A lifting vehicle's side rail is an upright 5 mm web welded to a base plate. A drive wheel hangs outside it and tries to lean it over. Design the stiffener that stands across the corner between web and base.

Heights are from the base's top face, distances from the web's inner face.

- Wheel load: 1.9 kN upward, 46 mm outside the web's middle.
- At most stations the web folds inward into a shelf, underside 136 mm up, free edge 80 mm in. The fold's inside radius is 7.5 mm.
- A weld bead runs along the foot of the web.
- At one station per front rail there is no shelf, and the stiffener passes between two columns of bolts 42 mm apart with 16 mm heads.
- One shape for all stations; 1,200 a year.

The wheel's moment is 1,900 N x 46 mm = 87 Nm. I use a flat 5 mm S355 plate, laser-cut, welded in and powder-coated with the frame.

It is 72 mm deep and 134 mm high, so it ends 2 mm under the shelf and stops 8 mm short of the shelf's edge. Both corners on the web side are cut off by 10 mm: the upper one clears the 7.5 mm fold, the lower one the weld bead. That leaves 62 mm standing on the base. If one rib took the whole moment there, the stress would be 87,000 / (5 x 62² / 6) = 27 MPa, far below yield.

The rib needs those 2 mm of play. A fold that is 1° out drops the shelf by 1.3 mm over the rib's 72 mm, and the fold's height may be 0.5 mm out as well, which makes 1.8 mm; a rib of the full 136 mm would then hold the web off the base. The top edge stays unwelded, as it does at the station without a shelf.

At 5 mm thick it also passes between the bolt heads, which leave 26 mm. There are no holes or folds, and the plate is symmetrical, so it fits left and right.

CAD program (build123d, mm):

```python
"""Rib.

x is the distance from the vehicle's middle, y the height above the ground:
the web's inner face is at x = 370, the base's top face at y = 29.
"""

from functools import cache
from build123d import *

EDGE_LOW = 22
PLATE = 5  # the load-bearing plates of the frame
BASE = EDGE_LOW + 2
FLOOR = BASE + PLATE
RAIL_Y = 375
SHELF = 170
SHELF_Y = 290
RAIL_IN = RAIL_Y - PLATE
RIB_PLAY = 2  # under the shelf, which may be folded 1.8 low


def span(xs, ys, r=0):
    """A rectangle between two x and two y."""
    w, h = abs(xs[1] - xs[0]), abs(ys[1] - ys[0])
    with BuildSketch() as shape:
        with Locations((sum(xs) / 2, sum(ys) / 2)):
            RectangleRounded(w, h, r) if r else Rectangle(w, h)
    return shape.sketch


@cache
def make_rib():
    with BuildPart() as rib:
        with BuildSketch() as flat:
            add(span((SHELF_Y + 8, RAIL_IN), (FLOOR, SHELF - PLATE - RIB_PLAY)))
            chamfer(flat.vertices().group_by(Axis.X)[-1], 10)  # clear of the rail's fold and weld
        extrude(amount=PLATE)
    return rib.part


result = make_rib()
```
